Three places in a cabinet frame call for a rail between two posts of 22 x 22 mm tube that stand 556 mm apart: front top, rear top, and across the front at mid-height. One design should serve all three, which makes 600 a year.

The top panel lies between the two top rails. Its flanges have 4.5 mm holes at the rail's middle and 220 mm to either side, 11 mm below the rail's top face. The screws are driven from inside the cabinet, and no nut can be held behind them.

The rail at mid-height has no panel screwed to it. An upright stands on it 42 mm left of its middle and brings down part of the vacuum chamber's weight; allow 100 N. The posts' side walls have no openings where the rails meet them. The room is dry, at 15 to 30 °C.

A length of 22 x 22 x 2 mm tube in S235, sawn to 556 mm, meets the posts flush on all sides and is welded to them. The worst load is the upright's: 100 x 236 x 320 / 556 = 13,600 N mm. On a section modulus of 980 mm³ that is 14 MPa, so strength doesn't decide the wall.

Three 6 mm holes along the middle of one side take M4 rivet nuts for the top panel, as a 2 mm wall is too thin to tap. Their mouths are opened to 7 mm for flush heads. The pattern is symmetrical, so the rear rail is the front one turned round.

At mid-height the same holes stay empty but still have a use. With both ends closed by the posts, the air heated in welding needs a way out, or it blows through the last of the bead. One drilled rail therefore does for all three places. Powder coat follows once the frame is welded.

The model, in CadQuery:

```python
"""Cross rail. The holes take rivet nuts in the two top rails; in the crossbar they only vent it for welding."""

import cadquery as cq

RIVET_NUT_D = 6
RIVET_NUT_HEAD = 7
WIDTH = 600
TUBE, TUBE_R = 22, 2
TUBE_WALL = 2
INNER_W = WIDTH - 2 * TUBE
LID_SCREWS = (-220, 0, 220)


def tube(length):
    """Square tube along x, centred."""
    return (
        cq.Workplane("XY")
        .box(length, TUBE, TUBE)
        .edges("|X")
        .fillet(TUBE_R)
        .faces(">X")
        .workplane(origin=(0, 0, 0))
        .rect(TUBE - 2 * TUBE_WALL, TUBE - 2 * TUBE_WALL)
        .cutThruAll()
    )


rail = (
    tube(INNER_W)
    .faces(">Y")
    .workplane(origin=(0, 0, 0))
    .pushPoints([(x, 0) for x in LID_SCREWS])
    .cskHole(RIVET_NUT_D, RIVET_NUT_HEAD, 90, depth=TUBE_WALL)
)

result = rail
```
